This is the rear deck plate of a welding machine's bed, which carries a travelling column of 300 kg. Twenty a year.

Take x and y from its front corner at the chuck end. It covers the frame to x = 2,300 and y = 365, and meets the front plate at y = 0. Frame tubes 60 mm wide, with 4 mm walls, lie under both ends, under the rear edge, and across at x = 520, 1,100 and 1,680.

Welded on top are rail pads 40 mm wide on y = 0 and 290, a rack pad on y = 70, and two stops near x = 1,950.

It must hold:
- rail cover screws, M6, at x = 10 and 2,290, y = 22, 268 and 312
- switch targets, M10, at (38, 205) and (1,562, 205)
- a lifting eye, M16, at (2,280, 75)

The top gets dust and spatter.

The plate ties the frame together and gives the pads something to be welded to. It is laser-cut from 12 mm S235, 2,300 × 365 mm, and weighs about 79 kg.

I don't machine its surface. The rails sit on pads that are milled after welding, so the plate may move a little in the weld without spoiling the track. The seam at y = 0 lies under a rail pad, which bridges it.

At 12 mm the plate takes all the threads directly: two diameters of M6 and 1.2 of M10, with no nuts to reach from below. The M16 thread has only 0.75 of its diameter, so the lifting eye's permitted load must be set from that. All nine holes go right through and are drilled in a jig after welding, so weld shrinkage doesn't shift them. Eight of them, all but the switch target at x = 1,562, lie over the end tubes, and are drilled and tapped on through the tube's 4 mm wall in the same pass, 16 mm in all. I call for this on the drawing of the welded bed, as the tubes come plain. A standard M16 eye has a 27 mm shank, so in a hole that ended with the deck it would strike that wall with its collar still 15 mm off the deck, and could bend under a slanting pull. Through the wall, its collar seats and its shank ends 11 mm inside the tube. I don't count the wall's thread towards the eye's load. Paint protects the rest.

The part in CadQuery (millimetres):

```python
"""Rear deck."""

import cadquery as cq


def grid(us, vs):
    return [(u, v) for u in us for v in vs]


def shift(points, du=0, dv=0):
    return [(u + du, v + dv) for u, v in points]


SWITCH_BEYOND = 12  # from the travelling switch, at each end of its range, on to its target in the deck; it trips between there and the hard stop
BED_L = 2300
BED_W = 1550
DECK_T = 12
COLUMN_Y, COLUMN_GAUGE = 1330, 290
COLUMN_RAILS = (COLUMN_Y - COLUMN_GAUGE / 2, COLUMN_Y + COLUMN_GAUGE / 2)
DECK_SEAM = COLUMN_RAILS[0]  # the two deck plates meet under a rail pad
COLUMN_TRACK = (4, 2296)
COVER_END_T = 12
COVER_HOLES = 44
LIFTING_PLUG = (2280, 1260)  # a screw closes the thread for a lifting eye
COLUMN_X = 215
TRAVEL = 1500
TRAVEL_SWITCH = (-165, 60)
TRAVEL_DOGS = [(COLUMN_X + TRAVEL_SWITCH[0] + x, COLUMN_Y + TRAVEL_SWITCH[1]) for x in (-SWITCH_BEYOND, TRAVEL + SWITCH_BEYOND)]


def both(size):
    return (-size / 2, size / 2)


def around(pattern, centres):
    return [p for u, v in centres for p in shift(pattern, u, v)]


def cover_ends(track, rails):
    return grid((track[0] + COVER_END_T / 2, track[1] - COVER_END_T / 2), rails)


COVER_END_PLACES = cover_ends(COLUMN_TRACK, COLUMN_RAILS)
COVER_END_HOLES = [(0, y) for y in both(COVER_HOLES)]
COVER_SCREWS = around(COVER_END_HOLES, COVER_END_PLACES)
DECK_THREADS = {6: COVER_SCREWS, 10: TRAVEL_DOGS, 16: [LIFTING_PLUG]}
y0 = DECK_SEAM
y1 = BED_W


def mine(points):
    return shift([q for q in points if y0 < q[1] < y1], 0, -y0)


p = cq.Workplane("XY").box(BED_L, y1 - y0, DECK_T, centered=False)
for d, points in DECK_THREADS.items():
    # after welding; over the end tubes, drilled and tapped on through their 4 mm wall
    p = p.faces(">Z").workplane(origin=(0, 0, DECK_T)).pushPoints(mine(points)).hole(d)

result = p
```
